- Clamps the adjustable finger that holds one end of a microscope slide. The user slackens it by hand, shifts the finger up to 1.6 mm and tightens it again, without a tool.
- Datum: the top of the finger's foot, which is 1.1 mm thick with a slot 2.8 mm wide.
- Under the foot is a brass ledge with a through thread M2.5 x 0.45, from 1.1 to 3.66 mm below the datum. The stage plate slides past 3.7 mm below the datum and must not be touched.
- An upright wall stands 4.0 mm behind the screw's axis and, with the scale on top of it, rises 6.3 mm above the datum.
- The finger must resist a push of 2 N.
- Immersion oil and 70% ethanol get on it.
- Quantity: 300 a year.

This is a thumb screw in a tight corner. It is turned from nickel silver and left bare, since ethanol would lift a lacquer.

- The thread ends 3.6 mm below the shoulder. That uses nearly the whole ledge and leaves 0.1 mm above the moving plate.
- The thread relief is 1.1 mm long, exactly the foot's thickness. Full thread therefore starts at the top of the ledge, and less the 0.3 mm chamfer at the tip, 2.2 mm of it engages, about five turns.
- The shoulder is 4.2 mm across and bears 0.7 mm on each side of the slot.
- The head is 7.6 mm across. The wall is 4.0 mm from the axis, so the head turns past it with 0.2 mm to spare.
- A 4 mm neck lifts the head clear of the foot. Its top stands 6 mm up, 0.3 mm below the top of the scale, and fingertips reach it from the front and sides.
- The rim of the head is only 1.4 mm wide, and oily fingertips would slip on it if it were smooth. It therefore has a straight knurl of 0.5 mm pitch, 48 vees 0.2 mm deep. This is cut, not rolled, on a rim turned to 7.6 mm: 48 pitches fit round it, and cutting hardly raises the metal. A rolled knurl would need a blank of about 7.4 mm, round which only 46.5 pitches go, so the wheel could track double. Any burr is brushed off; the crests must measure no more than 7.6 mm across, to pass the wall.

The model, in FreeCAD:

```python
"""Finger screw."""

import FreeCAD as App
import Part
from FreeCAD import Vector

PITCH = {1.6: 0.35, 2: 0.4, 2.5: 0.45, 3: 0.5, 4: 0.7, 5: 0.8, 6: 1}
RELIEF = 1.1
FINGER_THREAD_L = 3.6
KNURLS, KNURL_DEPTH = 48, 0.2  # a pitch of 0.5 round the head


def turned(*corners):
    """Revolves corners (r, z) about the z axis."""
    points = [Vector(r, 0, z) for r, z in corners]
    profile = Part.Face(Part.makePolygon(points + points[:1]))
    return profile.revolve(Vector(0, 0, 0), Vector(0, 0, 1), 360)


def threaded(d, pitch, tip, shoulder):
    """Corners of a male thread from its chamfered tip to the relief at its shoulder."""
    way, core = (1 if shoulder > tip else -1), d / 2 - 0.7 * pitch
    relief = shoulder - way * RELIEF
    return [(core, tip), (d / 2, tip + way * 0.7 * pitch), (d / 2, relief), (core, relief), (core, shoulder)]


def knurl(r, low, high):
    """The 90 degree vees of a straight knurl, whose crests stay at radius r."""
    past = 0.04  # the vees reach out of the rim, but not into each other
    half = KNURL_DEPTH + past
    points = [Vector(r - KNURL_DEPTH, 0, low), Vector(r + past, -half, low), Vector(r + past, half, low)]
    vee = Part.Face(Part.makePolygon(points + points[:1])).extrude(Vector(0, 0, high - low))
    vees = []
    for k in range(KNURLS):
        vees.append(vee.copy())
        vees[-1].rotate(Vector(0, 0, 0), Vector(0, 0, 1), (k + 0.5) * 360 / KNURLS)
    return Part.makeCompound(vees)


screw = turned((0, -FINGER_THREAD_L), *threaded(2.5, PITCH[2.5], -FINGER_THREAD_L, 0), (2.1, 0), (2.1, 4), (3.5, 4), (3.8, 4.3), (3.8, 5.7), (3.5, 6), (0, 6))
screw = screw.cut(knurl(3.8, 4, 6)).Solids[0]  # cut, not rolled, on a rim of 7.6

result = screw
Part.show(result)
```
